Each of the rig's three booms turns on an upright pin, held between a base plate and a cap 630 mm above it. Two parallel webs behind the pin join base and cap. They are 25 mm thick and 265 mm apart over their outer faces. They take the boom's pull fore and aft, but sideways they would fold over. I need plates across their front and rear ends.

With x measured back from the pin's axis, the webs run from 355 to 1,150 mm. The boom's swinging post needs the space ahead of x = 330 mm.

With the boom swung 45° under full load, the pin pushes the cap sideways with about 620 kN, at x = 0. That makes two plates for each boom, 180 a year.

The plates turn two loose webs into a closed box. The sideways push acts ahead of both plates, so the front one gets more than the whole of it. With the plates' middles 342 and 1,162 mm behind the pin, it takes 620 × 1,162 / 820 = 879 kN.

At 25 mm thick and 265 mm wide, the shear stress is 879,000 / 6,625 = 133 MPa. S355 yields in shear at about 200 MPa. The webs share some of the load, so the true figure is lower.

The front plate fills the 25 mm between the webs' ends and the post's space. The rear plate carries less, but it is the same piece.

It is a plain rectangle, 265 × 630 mm, that covers the webs' ends and reaches from base to cap. I leave it without holes, because the whole width works in shear.

CAD program (CadQuery, mm):

```python
"""Pedestal face. X = 0 is the middle of the plate's thickness, not the pin's axis; Z = 0 lies 885 above the top of the base plate."""

import cadquery as cq

KING_LOW = -885
KING_HIGH = -255
PEDESTAL_WIDTH = 265
PEDESTAL_PLATE = 25

result = cq.Workplane("XY", origin=(0, 0, KING_LOW)).box(
    PEDESTAL_PLATE, PEDESTAL_WIDTH, KING_HIGH - KING_LOW, centered=(True, True, False)
)
```
